This toothed disc drives a robot's rubber-padded track. Sixty are needed a year.

The track has 10 mm steel drive pins. They are 46.8 mm apart along the middle of the track's band, which is 10 mm thick. Round the sprocket, where up to nine mesh at once, they run at 129 mm radius about the shaft axis, 42.2 mm apart along that circle. They lie between two rows of guide horns, which stand 10 mm apart, and the inside of the track's band runs at 138 mm radius. The disc works midway between the horns.

It sits on a hub of 89.84 mm diameter, between the webs of two wheels that clamp it out to 220 mm diameter. Six M8 bolts on a 112 mm circle, the first at 30°, go through all three.

Peak torque is 280 N m, either way, with grit and water about. Assume that one pin may take it all.

Pins rub and knock on the teeth, so the disc is steel, S355, and flat enough to be finished by the laser. At 7.94 mm thick it passes between the horns with 1 mm to spare on each side.

If one tooth takes the whole torque, it sees 280/0.129 = 2,170 N. On a 10 mm pin that is 2,170/(10 × 7.94) = 27 MPa.

There are 19 seats, with arcs of 5.5 mm radius, half a millimetre more than the pin's, to leave room for grit. For the track, round seats of that radius would be too little: the seats are 2π × 129/19 = 42.7 mm apart and the pins 42.2 mm, so over nine pins the error grows to 8 × 0.44 = 3.5 mm, while a pin would have only about 1.5 mm of play in its seat. The track would jam or climb the teeth. So each seat is 4 mm wider, with its two 5.5 mm arcs centred 4 mm apart and a flat floor between them. That gives about 5 mm of play, enough for a new track and a slightly stretched one. The rounded tips end at 137 mm radius, 1 mm under the band.

Twelve holes of 36 mm on a 90 mm radius take out weight. They leave 10.6 mm between neighbours and 15.5 mm under the tooth seats. The bore is 90.4 mm, an easy fit on the hub. Black zinc plating guards the cut edges.

CAD program (build123d, mm):

```python
"""Sprocket plate."""

import math
from build123d import *

T8 = 7.94
PITCH = {3: 0.5, 4: 0.7, 5: 0.8, 6: 1.0, 8: 1.25, 10: 1.5, 12: 1.75}  # ISO 261, coarse
CLEARANCE = {3: 3.4, 4: 4.5, 5: 5.5, 6: 6.6, 8: 9, 10: 11, 12: 13.5}  # ISO 273, medium
CAP_HEAD = {3: 5.5, 4: 7, 5: 8.5, 6: 10, 8: 13, 10: 16, 12: 18}
CAP = "ISO4762"
FLUSH = "ISO10642"
UP = (0, 0, 1)
HERE = Location()


def sin(angle):
    return math.sin(math.radians(angle))


def cos(angle):
    return math.cos(math.radians(angle))


def ring(diameter, count, first=0.0):
    """Points on a pitch circle."""
    return [(diameter / 2 * cos(first + 360 * k / count), diameter / 2 * sin(first + 360 * k / count)) for k in range(count)]


def facing(point, out, x_dir=None):
    """A place whose z points along out."""
    return Plane(Vector(point), x_dir=x_dir, z_dir=Vector(out)).location


def runs(circles):
    """The straight runs (start, end, direction) of a band laid anticlockwise along circles (x, y, r); r < 0 turns it the other way."""
    found = []
    for (x0, y0, r0), (x1, y1, r1) in zip(circles, circles[1:]):
        angle = math.atan2(y1 - y0, x1 - x0) + math.asin((r0 - r1) / math.hypot(x1 - x0, y1 - y0))
        out = Vector(math.sin(angle), -math.cos(angle))
        found.append((Vector(x0, y0) + out * r0, Vector(x1, y1) + out * r1, Vector(-out.Y, out.X)))
    return found


def band(circles, closed=True, grown=0.0):
    """The lines and arcs of that band, moved outward by grown."""
    circles = [(x, y, r + grown) for x, y, r in circles]
    straight, edges = runs(circles + circles[:closed]), []
    for (start, end, way), following in zip(straight, straight[1:] + [straight[0] if closed else None]):
        edges.append(Edge.make_line(start, end))
        if following and (following[0] - end).length > 1e-5:
            edges.append(Edge.make_tangent_arc(end, way, following[0]))
    return edges


def outline(circles, grown=0.0):
    """The face inside a closed band."""
    return Face(Wire(band(list(circles), True, grown)))


def cut_at(places, profile):
    """Sinks a round tool, given as (diameter, z) from its top to its tip, at each place."""
    tool = Solid.revolve(Face(Wire.make_polygon([(d / 2, 0, z) for d, z in [(0, profile[0][1]), *profile]])), 360, Axis.Z)
    with Locations(*places):
        add(tool, mode=Mode.SUBTRACT)


def bored(places, d, depth, lead=0.0):
    """Flat-bottomed seats."""
    cut_at(places, [(d + 2 * lead, 0), *[(d, -lead)] * bool(lead), (d, -depth), (0, -depth)])


def tapped(places, m, depth):
    """Blind threads; the tap drill goes two and a half pitches further."""
    core, deeper = round(m - PITCH[m] + 0.01, 1), depth + 2.5 * PITCH[m]
    cut_at(places, [(m, 0), (m, -depth), (core, -depth), (core, -deeper), (0, -deeper - 0.3 * core)])


class Screws:
    """Like screws. A place is the middle of the face under the head, its z pointing out of the work.
    frame: where the piece that is being drawn lies among those places."""

    def __init__(self, standard, m, length, points, out=UP):
        self.standard, self.m, self.length = standard, m, length
        self.tapped_to = length + round(1.7 * PITCH[m], 1)  # past the screw's tip by the tap's lead
        self.places = [p if isinstance(p, Location) else facing(p, out) for p in points]

    def on(self, side):
        """The same screws on the left (-1, as drawn) or on the right (1)."""
        flip = Vector(1, -side, 1)
        return Screws(self.standard, self.m, self.length, [facing(*([a * b for a, b in zip(v, flip)] for v in (p.position, p.z_axis.direction))) for p in self.places])

    def seen_from(self, frame):
        return [frame.inverse() * place for place in self.places]

    def clear(self, frame=HERE, sunk=0.0, edge=0.0):
        """Clearance holes, countersunk for flush heads, or counterbored sunk deep, with the mouth broken by edge."""
        hole, head = CLEARANCE[self.m], 2.24 * self.m
        if self.standard == FLUSH:
            mouth = [(head, 0), (hole, (hole - head) / 2)]
        else:
            bore = CAP_HEAD[self.m] + 1
            mouth = [(bore + 2 * edge, sunk), *[(bore, sunk - edge)] * bool(edge), (bore, 0), (hole, 0)] if sunk else [(hole, 0)]
        cut_at(self.seen_from(frame), [*mouth, (hole, -self.length), (0, -self.length)])

    def tap(self, frame=HERE):
        tapped(self.seen_from(frame), self.m, self.tapped_to)

    def tap_through(self, frame=HERE, more=12):
        bored(self.seen_from(frame), self.m, self.length + more)

    def threads(self, start, frame=HERE):
        """The tapped holes of a bought unit, whose face lies start under the heads."""
        return [{"male": False, "d": self.m, "pitch": PITCH[self.m], "from": (place * Pos(0, 0, -start)).position, "to": (place * Pos(0, 0, -self.tapped_to)).position} for place in self.seen_from(frame)]


def axial(points, z):
    return [(x, y, z) for x, y in points]


HORN_HEIGHT = 18
DRIVE_PIN = 10
SPROCKET_D = 276
SPROCKET_TEETH = 19
SEAT_WIDER = 4  # the pins lie closer than the seats, by 3.5 over the nine that mesh
HUB_PILOT = 90
WEB = 8
SPROCKET_BOLTS = Screws(CAP, 8, 45, axial(ring(112, 6, 30), T8 / 2 + WEB + 10))


def toothed(teeth, seat_r, seat, tip_r, tip, wider):
    """A sprocket's outline: seats between rounded tips; each seat has two arcs of radius seat, centred wider apart on the circle seat_r, and a flat floor."""
    half = math.degrees(math.asin(wider / 2 / seat_r))
    starts, ends, tips = ring(2 * seat_r, teeth, -half), ring(2 * seat_r, teeth, half), ring(2 * (tip_r - tip), teeth, 180 / teeth)
    return outline([circle for a, b, c in zip(starts, ends, tips) for circle in ((*a, -seat), (*b, -seat), (*c, tip))])


with BuildPart() as plate:
    with BuildSketch():
        add(toothed(SPROCKET_TEETH, SPROCKET_D / 2 - HORN_HEIGHT / 2, DRIVE_PIN / 2 + 0.5, SPROCKET_D / 2 - 1, 14, SEAT_WIDER))
        Circle(HUB_PILOT / 2 + 0.2, mode=Mode.SUBTRACT)
        with PolarLocations(90, 12):
            Circle(18, mode=Mode.SUBTRACT)
    extrude(amount=T8 / 2, both=True)
    SPROCKET_BOLTS.clear()

result = plate.part
```
